Top half of a toy quadcopter's X-shaped body; 60,000 a year. Datum: craft centre on the seam. u runs along each diagonal arm, v across it.

- Lower half: same outline, 74 mm across the waists, arm tips at u = 131.6. Its 1.4 x 5 mm screws come up at (48.5, 0), (78.8, ±8.3) and (100.2, ±6.4) on each arm, and at 30.5, ±11.6 toward the tail. Heads sit 5 mm below the seam; at the first place and the tail pair, 2 mm.
- Motor: in a 9 mm holder at u = 105.5, ending 14.5 mm above the seam. It needs air. Its leads loop over its end, up to 17 mm. The holder's ring, 22.8 mm across about the rotor, lies at the seam and is clamped from above.
- Rotor tube: 3.6 mm across at u = 115.3, 15.4 mm high. Blades turn from 25 mm up.
- Guard: its yoke fills radii 12 to 14.5 about the rotor, ±48°, 4.2 to 8.2 mm up. Two toes, 2.8 wide and 6.8 off the arm's line, reach in to radius 10.3. Its 1.4 mm screw comes up through this shell at u = 128.3, 4.8 mm left of the arm's line looking outward from above, into a 2.9 mm boss that reaches down to 2.6 mm above the seam.
- Battery socket: upright in the lower half, its foot at the seam, 26.6 mm toward the tail and 3.7 mm right of the craft's centre line. It is 6.4 mm across the craft and 4.2 mm along it. The plug pushes it up, against this shell.
- Power switch: 8.5 x 3.7 mm, across the tail's waist from 32.5 to 36 mm, its middle on the seam, held from above. Its lever, 2 x 1.5 mm, comes out through the wall and slides 2 mm.
- The 135 g craft falls 1 m.
- Keep it light.

The shell has to be light, stiff and full of fixing points, so I mould it in ABS with a 0.9 mm wall. It is domed 18 mm deep at the centre and runs down to 8.2 mm at the pods.

Each motor gets a hood 11.4 mm wide and 18 mm high, which stays 7 mm under the blades. It is open toward the rotor and slotted at the sides for air, and a keyhole in the shell lets the rotor tube through. Three gills in each flank open the arm too.

The screw bosses are 2.9 mm across and stand 3.8 mm past the seam, or 0.8 mm where the heads sit deep, so they also locate the lower half. Their bores taper to 1.1 mm at the screw's tip and run on as far as the skin, which leaves no solid lump at the foot. Their walls are still about 1.1 mm there, on a 0.9 mm skin, so faint sink marks can show on the back.

The guard's yoke lies in a rabbet with 0.1 mm of play. Two windows catch its toes, so a knock that pushes the guard down pries on the shell and not on the screw alone. One that lifts the guard is held by the screw only, as the windows are open toward the seam.

The part in build123d (millimetres):

```python
"""Upper shell, drawn upside down: z = 0 is the seam, +z points down to the lower half and +x to the tail. On an arm, x is u and y is v."""

import math
from functools import cache
from build123d import *

ROTOR_PITCH = 163
ARM = ROTOR_PITCH / math.sqrt(2)  # centre to rotor shaft
ARMS = {"rear left": 45, "front left": 135, "front right": 225, "rear right": 315}
WALL = 0.9
DRAFT = 0.6
SLOPE = math.tan(math.radians(DRAFT))
ABOVE = 24  # a height clear of either shell
WAIST = 37
SKIN_DRAFT = 2.5
SKIN_RIBS = [  # x on the ridge; x, y on the seam; height and fullness of the belly; depth and fullness of the back
    (0, WAIST / math.sqrt(2), WAIST / math.sqrt(2), 18.2, 2.8, 18, 2.3),  # depth of the canopy
    (0.4, 27.6, 24.8, 18.2, 2.8, 18, 2.3),
    (2, 29.2, 23.5, 18.2, 2.8, 18, 2.3),
    (7, 31.8, 21.8, 18.2, 2.8, 17.9, 2.3),
    (16, 35.4, 19.9, 18.1, 2.8, 17.2, 2.3),
    (24, 38.6, 18.7, 17.9, 2.7, 16.1, 2.3),
    (32, 42, 17.7, 17.5, 2.6, 14.9, 2.4),
    (39, 45.8, 16.8, 16.8, 2.6, 13.8, 2.4),
    (46, 50, 16, 15.7, 2.5, 12.8, 2.5),
    (53, 55, 15.1, 14.2, 2.5, 11.9, 2.5),
    (61, 61.4, 14, 12.6, 2.5, 11, 2.5),
    (70, 70, 12.6, 11.2, 2.5, 10.1, 2.5),
    (80, 80, 11.2, 10.1, 2.6, 9.2, 2.5),
    (90, 90, 9.9, 9.1, 2.7, 8.5, 2.5),
    (96, 96, 9.7, 8.8, 2.8, 8.2, 2.6),
    (101, 101, 10.6, 8.9, 2.9, 8.2, 2.7),
    (106, 106, 12.5, 9.4, 3, 8.2, 2.8),
    (110, 111, 13.9, 9.9, 3, 8.2, 2.8),
    (113, 115.5, 14.3, 10.2, 3, 8.2, 2.8),
    (115, 120, 13.9, 10.3, 3, 8.2, 2.8),
    (116.5, 124.5, 12, 10.3, 3, 8.2, 2.8),
    (117.4, 128.3, 8.9, 10.3, 3, 8.2, 2.8),
    (117.9, 130.8, 4.7, 10.3, 3, 8.2, 2.8),
    (118.1, 131.6, 0, 10.3, 3, 8.2, 2.8),
]
BELLY, BACK = 1, -1
ROOM_FULLER = {BELLY: 0.16, BACK: 0.05}  # the inside is a little squarer, which keeps the wall even
PANEL_LINE_X, PANEL_LINE_W, PANEL_LINE_DEPTH = 82, 0.6, 0.2  # across the back of each arm
RIB = 0.9
SCREW_L = 5
PILOT = 1.1
CLEAR = 1.6
BOSS = 2.9
SEAT = 5
WEB = 1.2
DEEP_SEAT = 2  # where the back is deepest, so that a core pin reaches the foot of the boss
NECK_SCREW, LENS_SCREW, DECK_SCREW = (100.2, 6.4), (78.8, 8.3), (30.5, 11.6)
GUARD_SCREW_R = 13.9
GUARD_SCREW_ANGLE = -20
GILLS, GILL_W, GILL_SILL, GILL_SLANT = [(48.8, 14.4), (51.8, 13.9), (54.8, 13.4)], 1.4, -2.5, 25
CAP_R = 11.5
MODULE = 0.3
PINION_TEETH = 9
WHEEL_TEETH = 56
DAMP_ALLOWANCE = 0.03  # the nylon holder is moulded so much short: damp air opens its centres by 0.07
CENTRES = MODULE * (PINION_TEETH + WHEEL_TEETH) / 2 - DAMP_ALLOWANCE
MOTOR_D = 7
MOTOR_L = 20
MOTOR_FACE = 5.5
MOTOR_REAR = MOTOR_FACE - MOTOR_L
LEAD_IN = 0.3
MOTOR_STOP_GAP = 0.3
RING_W = 1.2
HOOD_BACK, HOOD_MOUTH, HOOD_W, HOOD_TOP, HOOD_ROOT = -16.9, -9.2, 11.4, -18, -5
HOOD_SLOT_X, HOOD_SLOT_W, HOOD_SLOT_END, KEYHOLE_R = -12.6, 1.6, -13.5, 3.1
YOKE_IN = 12
YOKE_OUT = 14.5
YOKE_TOP = -4.2
YOKE_SPAN = 48
YOKE_BOSS = -2.6
YOKE_PLAY = 0.1
TOE_Y, TOE_W, TOE_T, TOE_IN = 6.8, 2.8, 1.2, 10.3  # two toes hook into the pod and spare the screw when the guard is pushed down
FOOT_X = 48.5
BATTERY_PLUG = (2, 6.4, 4.2, 9)  # BT2.0, the room that it is given
BATTERY_SOCKET_AT = (26.6, -3.7)
SWITCH_L = 8.5
SWITCH_W = 3.7
SWITCH_TRAVEL = 2
SWITCH_X = 32.5
LEVER_L = 2
LEVER_W = 1.5
ROTOR = Location((ARM, 0, 0))


def polar(r, angle, x=0):
    return (x + r * math.cos(math.radians(angle)), r * math.sin(math.radians(angle)))


def both_sides(*points):
    return [(x, side * y) for x, y in points for side in (1, -1)]


def on_arms(features):
    return [feature.rotate(Axis.Z, angle) for angle in ARMS.values() for feature in features]


def paired(*features):
    return [*features, *(feature.mirror(Plane.XZ) for feature in features)]


def drafted(outline, root, tip):
    """The outline at the height root, narrowing by the draft toward tip."""
    with BuildPart() as prism:
        extrude(outline, amount=abs(tip - root), taper=DRAFT)
    return (prism.part if tip > root else prism.part.mirror(Plane.XY)).moved(Location((0, 0, root)))


def post(at, d, tip, root, to=None):
    """A drafted boss or recess, d across at its tip; drawn out to a slot if to is given."""
    d += 2 * abs(tip - root) * SLOPE
    with BuildSketch() as outline:
        if to:
            SlotCenterPoint((Vector(at) + Vector(to)) / 2, to, d)
        else:
            with Locations(at):
                Circle(d / 2)
    return drafted(outline.sketch, root, tip)


def block(x0, x1, y0, y1, tip, root):
    """A drafted rib or pocket with these sides at its tip."""
    flare = 2 * abs(tip - root) * SLOPE
    with BuildSketch() as outline:
        with Locations(((x0 + x1) / 2, (y0 + y1) / 2)):
            Rectangle(abs(x1 - x0) + flare, abs(y1 - y0) + flare)
    return drafted(outline.sketch, root, tip)


def brick(x0, x1, y0, y1, z0, z1):
    return Solid.make_box(abs(x1 - x0), abs(y1 - y0), abs(z1 - z0), Plane((min(x0, x1), min(y0, y1), min(z0, z1))))


def pin(at, d, z0, z1):
    return Solid.make_cylinder(d / 2, abs(z1 - z0), Plane((*at, min(z0, z1))))


def teardrop(r, tip_x, tip_r):
    """A circle about the origin, drawn out to a second one at tip_x."""
    angle = math.degrees(math.acos((r - tip_r) / tip_x))
    with BuildSketch() as outline:
        with BuildLine():
            ThreePointArc(polar(r, -angle), (r, 0), polar(r, angle))
            Line(polar(r, angle), polar(tip_r, angle, tip_x))
            ThreePointArc(polar(tip_r, angle, tip_x), (tip_x - tip_r, 0), polar(tip_r, -angle, tip_x))
            Line(polar(tip_r, -angle, tip_x), polar(r, -angle))
        make_face()
    return outline.sketch


def sector(r0, r1, z0, z1, span):
    """Part of a ring about the z axis, span degrees to each side of +x."""
    with BuildPart() as ring:
        with BuildSketch(Plane.XZ):
            with Locations(((r0 + r1) / 2, (z0 + z1) / 2)):
                Rectangle(r1 - r0, abs(z1 - z0))
        revolve(axis=Axis.Z, revolution_arc=2 * span)
    return ring.part.rotate(Axis.Z, -span)


def skin_rib(k, side, wall):
    """A quarter superellipse from the ridge to the seam."""
    column = 3 if side == BELLY else 5
    before, row, after = SKIN_RIBS[max(k - 1, 0)], SKIN_RIBS[k], SKIN_RIBS[min(k + 1, len(SKIN_RIBS) - 1)]
    fall = (after[column] - before[column]) / (after[0] - before[0])
    along = Vector(1, -1) if k == 0 else Vector(0, -1) if row is after else Vector(after[1:3]) - Vector(before[1:3])
    ridge, up = Vector(row[0], 0), Vector(0, 0, side)
    out = Vector(row[1:3]) + along.normalized().cross(Vector(0, 0, 1)) * wall - ridge
    high, full = row[column] - wall * math.hypot(1, fall), row[column + 1] * (1 + ROOM_FULLER[side] * wall / row[column])
    lean, step = math.tan(math.radians(SKIN_DRAFT)) * high / out.length, math.pi / 16
    points = []
    for j in range(9):
        u, v = math.sin(j * step), math.sin((8 - j) * step)
        u, v = (w / (u ** full + v ** full) ** (1 / full) for w in (u, v))
        points.append(ridge + out * (u * (1 - lean * v)) + up * (high * v + fall * out.X * u * (1 - u) ** 2))
    ends = [(out * (1 - lean) + up * (fall * out.X)) * step, (out * lean - up * high) * step]
    return Wire([Edge.make_spline(points, ends, parameters=list(range(9)), scale=False)])


@cache
def skin(side, wall=0):
    """The X-shaped body on one side of the seam; with a wall, the room inside it."""
    flank = Shell.make_loft([skin_rib(k, side, wall) for k in range(len(SKIN_RIBS))]).face()
    faces = on_arms(paired(flank))
    seam = Wire([edge for face in faces for edge in face.edges() if abs((edge @ 0.5).Z) < 1e-6])
    return Solid(Shell([*faces, Face(seam)])).fix()


GUARD_SCREW = polar(GUARD_SCREW_R, GUARD_SCREW_ANGLE, ARM)
ARM_SCREWS = [*((at, SEAT) for at in both_sides(NECK_SCREW, LENS_SCREW)), ((FOOT_X, 0), DEEP_SEAT)]  # place and seat
DECK_SCREWS = [(at, DEEP_SEAT) for at in both_sides(DECK_SCREW)]


def switch_notch():
    half = (LEVER_L + SWITCH_TRAVEL + 1) / 2
    return brick(WAIST - 2 * WALL, WAIST + 2, -half, half, -(LEVER_W + 1) / 2, (LEVER_W + 1) / 2)


def hood(inset=0):
    """The half cowl over a motor, open toward the rotor; with an inset, the room in it."""
    r = HOOD_W / 2 - inset
    with BuildPart() as cowl:
        add(post((HOOD_BACK + HOOD_W / 2, 0), 2 * r, HOOD_TOP + inset, HOOD_ROOT, to=(0, 0)))
        fillet(cowl.faces().sort_by(Axis.Z)[0].edges(), 1.2 - inset)
        split(bisect_by=Plane((HOOD_MOUTH + inset / 10, 0, HOOD_TOP), z_dir=(-1, 0, 4 * SLOPE)))
    return cowl.part.moved(ROTOR)


def hood_slots():
    y = MOTOR_D / 2
    return [ROTOR * slot for slot in paired(block(HOOD_SLOT_X - HOOD_SLOT_W / 2, HOOD_SLOT_X + HOOD_SLOT_W / 2, y, HOOD_W / 2 + 0.3, HOOD_SLOT_END, HOOD_ROOT + 1))]


def guard_seat(grow=0):
    """The rabbet round the pod's end that takes the guard's yoke, with a notch for its boss."""
    rabbet = sector(YOKE_IN - YOKE_PLAY - grow, YOKE_OUT + 4, YOKE_TOP + grow, HOOD_TOP, YOKE_SPAN + 0.5 + 4 * grow)
    notch = post(GUARD_SCREW, BOSS + 2 * (YOKE_PLAY + grow), YOKE_BOSS + grow, HOOD_TOP, to=(GUARD_SCREW[0] + 5, GUARD_SCREW[1]))
    return [ROTOR * rabbet, notch]


def toes(inner, outer, play, top):
    """The guard's two toes between these radii; with play, their windows."""
    half = TOE_W / 2 + 2 * play
    return paired(sector(inner, outer, YOKE_TOP - TOE_T - play / 2, top, 60) & brick(0, YOKE_OUT, TOE_Y - half, TOE_Y + half, HOOD_TOP, 0))


def toe_windows():
    return [ROTOR * window for window in toes(TOE_IN - 0.5, YOKE_IN + 0.1, YOKE_PLAY, YOKE_TOP + 2)]


def gills():
    slot = block(-GILL_W / 2, GILL_W / 2, 0, 4, GILL_SILL, HOOD_TOP).rotate(Axis.Z, GILL_SLANT)
    return paired(*(Pos(*at) * slot for at in GILLS))


def panel_lines(width, depth):
    """What lies outside this depth under the back, in a band across each arm."""
    band = brick(PANEL_LINE_X - width / 2, PANEL_LINE_X + width / 2, -WAIST / 2, WAIST / 2, -ABOVE, 0)
    return on_arms([band.rotate(Axis.Z, 45).cut(skin(BACK, depth)).rotate(Axis.Z, -45)])


def boss(at, seat):
    """A tube that stands on the inside of the back and rises into its socket in the lower shell."""
    top = seat - WEB
    flare, mouth = (top + ABOVE) * SLOPE, PILOT / 2 + (SCREW_L - WEB) * SLOPE  # the bore has the pilot's size at the screw's tip
    with BuildPart() as tube:
        with BuildSketch(Plane.XZ):
            Polygon((mouth - flare, -ABOVE), (BOSS / 2 + flare, -ABOVE), (BOSS / 2, top - LEAD_IN), (BOSS / 2 - LEAD_IN, top), (mouth, top), align=None)
        revolve(axis=Axis.Z)
    return tube.part.moved(Pos(*at))


@cache
def make_upper_shell():
    with BuildPart() as room:
        add(skin(BACK, WALL))
        add(on_arms([hood(WALL)]))
        inside = guard_seat(WALL)
        inside.append(post(GUARD_SCREW, BOSS + 0.5, 0, YOKE_TOP, to=polar(GUARD_SCREW_R + 2, GUARD_SCREW_ANGLE, ARM)))
        inside += paired(*(block(x - RIB / 2, x + RIB / 2, y + PILOT, 1.6 * y, 0, -ABOVE / 2) for x, y in (NECK_SCREW, LENS_SCREW)))  # tie the bosses to the wall
        inside += paired(block(ARM - RIB / 2, ARM + RIB / 2, CAP_R - RING_W - 0.3, CAP_R + 4, 0, -ABOVE / 2))  # clamp the holder
        stop = ARM + HOOD_MOUTH - 0.6  # ribs behind the motor's can
        inside += paired(block(stop - RIB, stop, MOTOR_D / 2 - 1.2, HOOD_W / 2, MOTOR_REAR - MOTOR_STOP_GAP, HOOD_TOP))
        switch_ribs = paired(block(SWITCH_X + 0.8, WAIST + 1, SWITCH_L / 2 - 1.5, SWITCH_L / 2 - 1.5 + RIB, -SWITCH_W / 2, -ABOVE))
        # an angle rib under the battery socket takes the push of the plug
        x, y = BATTERY_SOCKET_AT[0] + BATTERY_PLUG[2] / 2, BATTERY_SOCKET_AT[1] - BATTERY_PLUG[1] / 2
        socket_stop = [block(x - 3, x, y, y + RIB, 0, -ABOVE), block(x - RIB, x, y, y + 3, 0, -ABOVE)]
        add(on_arms(inside) + switch_ribs + socket_stop, mode=Mode.SUBTRACT)
    with BuildPart() as bosses:
        add(on_arms([boss(*screw) for screw in ARM_SCREWS]) + [boss(*screw) for screw in DECK_SCREWS])
        add(skin(BACK, WALL / 2).fuse(brick(-ARM, ARM, -ARM, ARM, 0, SEAT)), mode=Mode.INTERSECT)
    with BuildPart() as shell:
        add(skin(BACK))
        add(on_arms([hood()]))
        add(room.part, mode=Mode.SUBTRACT)
        add(bosses.part)
        with BuildPart(mode=Mode.PRIVATE) as keyhole:
            extrude(teardrop(KEYHOLE_R, -CENTRES, HOOD_W / 2 - WALL - 0.1).moved(ROTOR * Pos(0, 0, HOOD_ROOT)), amount=HOOD_ROOT + 1)
        holes = [keyhole.part, *guard_seat(), *toe_windows(), *hood_slots(), *gills(), pin(GUARD_SCREW, CLEAR, YOKE_TOP, 1)]
        add([*on_arms(holes), switch_notch(), *panel_lines(PANEL_LINE_W, PANEL_LINE_DEPTH)], mode=Mode.SUBTRACT)
    return shell.part


result = make_upper_shell()
```
